Inside a hollow shaft in a robot's wrist, a second shaft turns on a loose needle cage and a ball bearing. The cage can wander toward the bearing. Please design what stops it; we build 500 robots a year with one each.

Put the datum at the face of the bearing's outer ring, which is 37 mm across. The cage, 32 mm inside and 38 outside, ends 18 mm away; at its other end it has 0.3 mm of float before a shoulder on the inner shaft. The hollow shaft's bore is 36.99 mm for the first 15 mm and 38.03 mm beyond. The inner shaft measures 29 mm for the first 15 mm and 32 mm beyond. The two shafts turn at up to 2,450 and 3,250 rpm, in grease. The part slips onto the inner shaft from the bearing's side, before the bearing; the inner shaft then goes with cage, part and bearing into the hollow shaft, bearing first. The part carries only the light push of the cage. It must not rub on the inner shaft.

I let the part ride with the hollow shaft, because it then stands still against the bearing's outer ring and only the cage slides on it. That makes it a thin sleeve, 18 mm long, filling the space between ring and cage.

Its outside is 36.94 mm, 0.05 under the narrow bore, so it drops in by hand and stays centred. The bore is 33 mm. That clears the 32 mm journal by 0.5 mm all round, yet leaves a wall 2 mm thick, with a flat 1.4 mm wide between its chamfers for the cage to run against.

The load is almost nothing, so I use S355, turned in two chuckings. Its weak point in making is the 2 mm wall, which a hard chuck would squeeze out of round. Three of the edges have 0.3 mm chamfers. Larger ones would eat into the narrow face that guides the cage. At the bearing's end, though, 0.3 mm would be too little on the outer edge: the sleeve can hang 0.5 mm off centre on the journal, and would catch on the step into the narrow bore as it follows the bearing in. That edge has a 0.8 mm chamfer, which leaves a flat 0.9 mm wide to rest against the bearing's ring. So the sleeve has a right way round: it goes on with the large chamfer toward the bearing.

CAD program (OpenSCAD, mm):

```openscad
// Pinion spacer. z runs along the shafts toward the bearing, whose face, the datum, is at z = 61; the cage ends at z = 43.

$fn = 96;

PLAY = 0.06;  // off the diameter of a pilot or a running shaft
PINION_NEEDLES = [32, 38, 20];
PINION_BEARING = 61;
PINION_NEEDLES_AT = 23;
PINION_NEEDLES_END = PINION_NEEDLES_AT + PINION_NEEDLES[2];

// guides the end of the needle cage; the large chamfer leads it into the narrow bore
outside = 37 - PLAY;
inside = 33;
chamfer = 0.3;
lead_in = 0.8;

module profile() {
    ro = outside / 2;
    ri = inside / 2;
    polygon([
        [ri + chamfer, PINION_NEEDLES_END],
        [ro - chamfer, PINION_NEEDLES_END],
        [ro, PINION_NEEDLES_END + chamfer],
        [ro, PINION_BEARING - lead_in],
        [ro - lead_in, PINION_BEARING],
        [ri + chamfer, PINION_BEARING],
        [ri, PINION_BEARING - chamfer],
        [ri, PINION_NEEDLES_END + chamfer]
    ]);
}

rotate_extrude() profile();
```
